A thin M16 nut, 24 mm across flats and 8 high, jams against the end of a 36 mm piston rod and fixes the height of a valve door. It must not work loose over millions of strokes, so I want a positive lock between nut and rod. Datum is the rod's end face. The rod has two flats, 32 mm across, running 16 mm down from that face. The nut is stopped with flats at 60 degrees to them. A 16 mm stud passes through the middle. At the top of the stroke this joint rises into a 53 mm round recess, with 2.5 mm free above the nut. Six M4 screw heads, 7 mm across, hang in the recess on an 18 mm radius, down to 2.5 mm below the nut's top. The fitter works through a window with hand tools. 400 a year.

A bent tab locks without adding much height or needing an exact torque. The washer is 304, 0.5 mm thick, which a fitter can bend by hand through the window. It is cut flat on the laser, so it needs no press tool.

The hole is 16.3 mm for the stud. The disc is 51 mm and clears the recess by 1 mm all round. Slits of 0.8 mm free three pairs of tabs, each 9 mm wide. One pair folds down onto the rod's flats and reaches about 8.6 mm along them. One pair folds up onto the nut.

The bends start 0.1 mm inside the flats. The fitter folds each pair by hand, then squeezes it with pliers, low down by the bends, until both tabs lie tight on their flats. This closes the inside radius to about 0.1 mm, so the 304 must be annealed. Left at a hand bend's 0.5 mm radius, the tabs would stand 0.4 mm off, and the nut could turn back about 9 degrees on the rod before they stopped it, which is enough to lose the jam. The nut's tabs are cut to 21 mm from the centre, not 25, so they end 0.65 mm above the nut and stay inside the free height. Their outer corners stand 13.3 mm from the centre and pass the screw heads by only 1.2 mm, so these tabs must not lean outward. The third pair is a spare and stays flat. It would have to be trimmed to the same 21 mm before use.

The model, in CadQuery:

```python
"""Tab washer. As set: one pair of tabs down on the rod's flats, one pair up on the nut, one pair spare."""

from math import pi, sqrt
import cadquery as cq

ROD_FLATS = 32
NUT_FLATS = 24
WASHER_D, WASHER_ID, WASHER_T = 51, 16.3, 0.5
TAB_W, TAB_SLIT, TAB_CORNER, TAB_GAP, TAB_BEND_R, TAB_K = 9, 0.8, 1.5, 0, 0.1, 0.5  # each tab is squeezed tight onto its flat
TABS = [(0, ROD_FLATS, 25, -1), (60, NUT_FLATS, 25, 0), (120, NUT_FLATS, 21, 1)]


def tab_root(flats):
    """How far from the washer's centre a tab begins to bend."""
    return flats / 2 + TAB_GAP - TAB_BEND_R


def flat_tab(root, tip):
    """A spare tab, left flat, pointing along +X."""
    return (
        cq.Workplane("XY")
        .box(tip - root, TAB_W, WASHER_T, centered=(False, True, False))
        .edges("|Z and >X")
        .fillet(TAB_CORNER)
        .translate((root, 0, 0))
    )


def bent_tab(root, tip, way):
    """A tab on the +X side, bent up (way = 1) or down (way = -1)."""
    leg = tip - root - pi / 2 * (TAB_BEND_R + TAB_K * WASHER_T)
    axis_z = WASHER_T / 2 + way * (WASHER_T / 2 + TAB_BEND_R)
    inner, outer = TAB_BEND_R, TAB_BEND_R + WASHER_T
    end_z = axis_z + way * leg
    return (
        cq.Workplane("XZ")
        .moveTo(root, axis_z - way * outer)
        .threePointArc(
            (root + outer / sqrt(2), axis_z - way * outer / sqrt(2)),
            (root + outer, axis_z),
        )
        .lineTo(root + outer, end_z)
        .lineTo(root + inner, end_z)
        .lineTo(root + inner, axis_z)
        .threePointArc(
            (root + inner / sqrt(2), axis_z - way * inner / sqrt(2)),
            (root, axis_z - way * inner),
        )
        .close()
        .extrude(TAB_W / 2, both=True)
        .edges("|X")
        .fillet(TAB_CORNER)
    )


washer = cq.Workplane("XY").circle(WASHER_D / 2).circle(WASHER_ID / 2).extrude(WASHER_T)

for angle, flats, tip, way in TABS:
    root = tab_root(flats)
    slot = (
        cq.Workplane("XY")
        .box(WASHER_D, TAB_W + 2 * TAB_SLIT, 4 * WASHER_T, centered=(False, True, True))
        .translate((root, 0, 0))
    )
    tab = bent_tab(root, tip, way) if way else flat_tab(root, tip)
    for turn in (angle, angle + 180):
        washer = washer.cut(slot.rotate((0, 0, 0), (0, 0, 1), turn))
        washer = washer.union(tab.rotate((0, 0, 0), (0, 0, 1), turn))

result = washer
```
